- Ties the lid of a small robot's shell to its base, across a level seam in a flat upright wall.
- Datum: the seam, up positive. Three M2 inserts lie on one vertical line at +13, +5 and −8 mm.
- Screws: M2 x 6 with heads 4 mm across and 1.6 high. The inserts are 3 mm long, flush with the wall, in through holes.
- Load: if someone lifts the robot by its lid, 26.5 N spread over five such ties, about 5 N each.
- Dry indoor use; the tie is in plain sight and hands brush over it.
- 40 a year.

Three holes in a line call for a plain strap. It is a round-ended bar, 8.6 mm wide and 29.6 mm long, printed flat and solid in PETG so that the pull runs along the layers.

At 2.5 mm thick it has room for counterbores 1 mm deep, which leave 1.5 mm under each head. An M2 x 6 screw then reaches 4.5 mm into the wall, through the whole insert. The width leaves 2.1 mm beside each 4.4 mm counterbore.

Strength is no issue: the section through a hole keeps about 13 mm², so 5 N gives 0.4 MPa. The outer edge has a 0.5 mm chamfer for the hands that brush over it.

CAD program (build123d, mm):

```python
"""Side tab."""

from build123d import *

M2_HOLE = 2.4
M2_HEAD_ROOM = 4.4
LEAD_IN = 0.5
TAB_T = 2.5
TAB_R = 4.3
TAB_SINK = 1
SIDE_TAB_HOLES = [(0, 13), (0, 5), (0, -8)]

with BuildPart() as tab:
    with BuildSketch():
        SlotCenterPoint((0, (SIDE_TAB_HOLES[0][1] + SIDE_TAB_HOLES[-1][1]) / 2), SIDE_TAB_HOLES[0], 2 * TAB_R)
    extrude(amount=TAB_T)
    chamfer(tab.faces().sort_by(Axis.Z)[-1].edges(), LEAD_IN)
    with Locations(*[(x, y, TAB_T) for x, y in SIDE_TAB_HOLES]):
        CounterBoreHole(M2_HOLE / 2, M2_HEAD_ROOM / 2, TAB_SINK)

result = tab.part
```
